The part holds a small motor and a rotor shaft side by side so that their gears mesh. Origin on the rotor axis, z up from the pod's underside, mm.

- Gears: module 0.3, 9 and 66 teeth, centres 11.30 apart (motor at x -11.3), their teeth below z 9.5. The larger gear's hub reaches z 10, where it meets the lower bearing's inner ring. Root clearance is only 0.125.
- Motor: 10 across, 20 long, standing on z 11. It comes from above with its 3.45 pinion fitted; it needs a firm grip and cooling air.
- Two bearings, 3 x 6 x 2.5, with lower faces at z 10 and 30.5; one is fitted from each end.
- The arm offers two screw bosses ending at z 11, at (-6.5, ±10.6), for 1.4 screws from below. Three ribs in the arm steady whatever surrounds the upper bearing, at 7.8 across, from z 31 to 33.
- Lift 1.1 N along the shaft; rotor 5,500 rpm, motor 40,000.
- The drone is fighting for grams. 120,000 a year.

The gear centres matter most, so both seats belong in one piece. Polypropylene with 30% glass is light and moves less with heat than plain polypropylene. The seats get position zones of 0.13 and 0.1 mm; their worst sum, 0.115 mm, leaves 0.01 mm of root clearance, so the first mouldings must be measured.

A 1 mm plate lies under the arm's bosses. From it rise a motor sleeve, 10 mm high, and a bearing tube of 7.7 mm, joined by a web. The sleeve's bore is drafted, so four straight crush ribs, 9.91 mm across their crests, grip the motor evenly. Above a 2.5 mm ring the sleeve has three windows for air. The plate's 4.2 mm hole lets the pinion through.

The bearing seats are 5.96 mm, a light press. They are cored from opposite ends, and the outer rings stop on the ends of three ribs between them.

CAD program (build123d, mm):

```python
"""Motor carrier."""

import functools
import math
from build123d import *

RIB = 0.9  # at its tip
RIB_DRAFT = 0.6
LEAD_IN = 0.3
SMALL, SCREW, LARGE = 1.4, 1.7, 2.0  # thread-forming screws
CLEAR = {SMALL: 1.6, SCREW: 1.9, LARGE: 2.2}
MODULE = 0.3
PINION_TEETH = 9
GEAR_TEETH = 66
MESH_PLAY = 0.05  # added to the gears' centre distance, so that the teeth do not bottom as the acetal wheel warms
MOTOR_X = -MODULE * (PINION_TEETH + GEAR_TEETH) / 2 - MESH_PLAY
MOTOR_D = 10
PLATE_Z, PLATE, SLEEVE, SLEEVE_D, CRUSH_RIBS, CRUSH = 10, 1, 10, 11.9, 4, 0.09
SLEEVE_RING, SLEEVE_WINDOW = 2.5, 6  # above its ring the sleeve is open to the cooling air
MOTOR_Z = PLATE_Z + PLATE
CARRIER_SCREWS = [(-6.5, side * 10.6) for side in (1, -1)]
BEARING_D = 6
BEARING_WIDTH = 2.5
TUBE_D = 7.7
BEARING_Z = (PLATE_Z, 30.5)
TUBE_TOP = BEARING_Z[1] + BEARING_WIDTH


def slope(degrees):
    return math.tan(math.radians(degrees))


def rect(x0, x1, y0, y1, r=0, r1=None):
    """Corners (x, y, radius) of a rectangle; r1 is the radius at x1 if it differs."""
    r1 = r if r1 is None else r1
    return [(x0, y0, r), (x1, y0, r1), (x1, y1, r1), (x0, y1, r)]


def outline(corners, z, inset=0.0):
    """The closed line at height z through rounded corners, anticlockwise, moved in by inset."""
    points = [Vector(x, y, z) for x, y, _ in corners]
    ways = [(b - a).normalized() for a, b in zip(points, points[1:] + points[:1])]
    bends, edges = [], []
    for k, (point, (_, _, r)) in enumerate(zip(points, corners)):
        a, b = ways[k - 1], ways[k]
        half = math.atan2(a.cross(b).Z, a.dot(b)) / 2
        inward = Vector(-(a + b).Y, (a + b).X).normalized()
        corner = point + inward * (inset / math.cos(half))
        r = r and max(r - inset * math.copysign(1, half), 0.3)
        reach = r * math.tan(abs(half))
        bends.append((corner - a * reach, corner + inward * math.copysign(r / math.cos(half) - r, half), corner + b * reach))
    for bend, following in zip(bends, bends[1:] + bends[:1]):
        if (bend[0] - bend[2]).length > 1e-6:
            edges.append(Edge.make_three_point_arc(*bend))
        if (bend[2] - following[0]).length > 1e-6:
            edges.append(Edge.make_line(bend[2], following[0]))
    return Wire(edges)


def inside(profile, wall):
    """A cup's profile (z, inset) from rim to floor, moved in by wall; it runs 1 past the rim."""
    if not wall:
        return profile
    way = math.copysign(1, profile[-1][0] - profile[0][0])
    leans = [math.atan2(b[1] - a[1], abs(b[0] - a[0])) for a, b in zip(profile, profile[1:])] + [math.pi / 2]
    moved = [(profile[0][0] - way, profile[0][1] + wall / math.cos(leans[0]) - math.tan(leans[0]))]
    for (z, inset), p, q in zip(profile[1:], leans, leans[1:]):
        mitre = wall / math.cos((q - p) / 2)
        moved.append((z - way * mitre * math.sin((p + q) / 2), inset + mitre * math.cos((p + q) / 2)))
    if (moved[-1][0] - moved[-2][0]) * way < 0.1:
        moved[-2:] = [(moved[-1][0], moved[-2][1])]
    return moved


def skin(corners, profile, wall=0.0):
    """A body on that plan with that profile, or the room inside its wall."""
    return Solid.make_loft([outline(corners, z, inset) for z, inset in inside(profile, wall)], ruled=True)


def rib(corners, tip, root, draft=RIB_DRAFT):
    """A rib or pocket with that plan at its tip, growing toward its root."""
    return skin(corners, [(tip, 0), (root, -abs(root - tip) * slope(draft))])


def post(x, y, tip, root, d, draft=RIB_DRAFT, lead=0.0):
    """A boss or cored hole, d across at its tip; lead chamfers the tip or, if negative, flares the root."""
    way, grown = math.copysign(1, root - tip), d / 2 + abs(root - tip) * slope(draft)
    start = [(d / 2 - lead, tip), (d / 2, tip + way * lead)] if lead > 0 else [(d / 2, tip)]
    end = [(grown, root + way * lead), (grown - lead, root)] if lead < 0 else [(grown, root)]
    section = Wire.make_polygon([(x + r, y, z) for r, z in [(0, tip), *start, *end, (0, root)]])
    return Solid.revolve(Face(section), 360, Axis((x, y, 0), (0, 0, 1)))


def sector(section, span):
    """A section (r, z), turned through span degrees, half to each side of +x."""
    return Solid.revolve(Face(Wire.make_polygon([(r, 0, z) for r, z in section])), span, Axis.Z).rotate(Axis.Z, -span / 2)


def bearing_bore():
    """The carrier's tube inside: a seat at each end, and between them three ribs on whose ends the outer rings stop."""
    seat, (low, high) = BEARING_D / 2 - 0.02, BEARING_Z
    side = [(seat + LEAD_IN, low), (seat, low + LEAD_IN), (seat, low + BEARING_WIDTH), (seat - 0.22, low + BEARING_WIDTH),
            (seat - 0.05, high), (seat, high), (seat, TUBE_TOP - 0.2), (seat + 0.2, TUBE_TOP)]
    bore = Solid.revolve(Face(Wire.make_polygon([(r, 0, z) for r, z in [(0, low), *side, (0, TUBE_TOP)]])), 360, Axis.Z)
    shoulder = rib(rect(seat - 0.35, seat + 0.5, -RIB / 2, RIB / 2), high, low + BEARING_WIDTH, 0.55)
    return bore.cut(*(shoulder.rotate(Axis.Z, turn) for turn in (60, 180, 300)))


@functools.cache
def make_carrier():
    (ear_x, ear_y), half = CARRIER_SCREWS[0], SLEEVE_D / 2 + 0.25
    side = [(MOTOR_X - half, -half, half - 0.3), (ear_x - 2, -half, 1), (ear_x - 2, -ear_y - 1.9, 1.8), (ear_x + 1.6, -ear_y - 1.9, 1.8), (4.5, -2.2, 3.5)]
    with BuildPart() as carrier:
        add(skin(side + [(x, -y, r) for x, y, r in side[::-1]], [(PLATE_Z, 0), (MOTOR_Z, 0.02)]))
        add(post(0, 0, TUBE_TOP, PLATE_Z + 0.1, TUBE_D, 0.55))
        add(post(MOTOR_X, 0, MOTOR_Z + SLEEVE, PLATE_Z + 0.1, SLEEVE_D))
        add(rib(rect(MOTOR_X + 4, -3.2, -RIB / 2, RIB / 2), MOTOR_Z + SLEEVE, PLATE_Z + 0.1))
        with Locations((MOTOR_X, 0)), PolarLocations(0, 3, 90, 270):
            add(rib(rect(3, SLEEVE_D / 2 + 0.5, -SLEEVE_WINDOW / 2, SLEEVE_WINDOW / 2), MOTOR_Z + SLEEVE_RING, MOTOR_Z + SLEEVE + 1), mode=Mode.SUBTRACT)
        add([bearing_bore(), post(MOTOR_X, 0, MOTOR_Z, MOTOR_Z + SLEEVE, MOTOR_D + 0.1)], mode=Mode.SUBTRACT)
        crest, back, top = (MOTOR_D - CRUSH) / 2, SLEEVE_D / 2 - 0.4, MOTOR_Z + SLEEVE
        crush = sector([(crest, MOTOR_Z), (back, MOTOR_Z), (back, top), (crest + 0.35, top), (crest, top - 1.5)], 9)  # straight ribs grip the motor in its drafted sleeve
        with Locations((MOTOR_X, 0)), PolarLocations(0, CRUSH_RIBS, 45):
            add(crush)
        with Locations((MOTOR_X, 0, MOTOR_Z)):
            Hole(2.1, PLATE)
        with Locations([(x, y, MOTOR_Z) for x, y in CARRIER_SCREWS]):
            Hole(CLEAR[SMALL] / 2, PLATE)
    return carrier.part


result = make_carrier()
```
